Seals the battery hatch on a painting robot's arm. Positions are from the middle of the hatch.
- Lies between a machined pad and a flat 3 mm cover, both 98 × 146 mm with 8 mm corners.
- The opening in the pad is 62 × 108 mm with 6 mm corners, and must stay clear for a circuit board.
- Four M5 screws pass at ±37 and ±62 mm.
- Keeps out splashed water and water-borne paint, to IP65.
- The hatch is opened to change the backup cell, so the seal should come off whole and go back on.
- Neither face has a groove.
- We need 300 a year, plus spares.

With no groove for a cord, a flat gasket is the simple answer. I cut it from 3 mm soft closed-cell neoprene sponge on a steel-rule die, which makes outline, window and holes in one stroke.

It follows the pad's outline, so its edge shows if it lies crooked. The window is the size of the opening, 62 × 108. That leaves a band 18 mm wide along the sides and 19 mm at the ends, strong enough to lift off in one piece. The four holes are 5.5 mm, so the screws hold the gasket in place without tearing it. 
The sponge is there because the screws stand 124 mm apart along the sides. Solid 1 mm NBR, squeezed by 15% all the way, would press with about 0.6 MPa and bow the 3 mm aluminium cover by 4 mm. Midway it would therefore hardly be squeezed at all, and would miss IP65. The sponge presses with at most 0.035 MPa at 25% squeeze, which is 0.63 N per mm on a band of 18 mm. Half the cover's width carries that between two screws, and bows by 5 × 0.63 × 124⁴ / (384 × 70,000 × 110) = 0.25 mm. Tightened to 2 mm at the screws, the sponge is thus 2.25 mm thick midway: still squeezed by 25%, as such sponge needs to be for IP65.

The screws reach 2 mm at 1¼ turns after the cover touches the free sponge. It clamps them only lightly, so thread lock keeps them there. An M5 × 12 screw then has 7 mm of thread in the pad.

The model, in CadQuery:

```python
"""Hatch gasket."""

import cadquery as cq

CLEAR_HOLE = {3: 3.4, 4: 4.5, 5: 5.5, 6: 6.6, 8: 9, 10: 11, 12: 13.5, 16: 17.5}
GASKET = 3  # soft closed-cell sponge, free; 2 when tightened


def corners(x, y):
    return [(x, y), (-x, y), (-x, -y), (x, -y)]


HATCH_W, HATCH_L, HATCH_CORNER = 98, 146, 8
HATCH_SPOTS = corners(37, 62)
WINDOW_W, WINDOW_L, WINDOW_CORNER = 62, 108, 6

window = (
    cq.Workplane("XY")
    .rect(WINDOW_W, WINDOW_L)
    .extrude(GASKET)
    .edges("|Z")
    .fillet(WINDOW_CORNER)
)

result = (
    cq.Workplane("XY")
    .rect(HATCH_W, HATCH_L)
    .extrude(GASKET)
    .edges("|Z")
    .fillet(HATCH_CORNER)
    .cut(window)
    .faces(">Z")
    .workplane(origin=(0, 0, GASKET))
    .pushPoints(HATCH_SPOTS)
    .hole(CLEAR_HOLE[5])
)
```
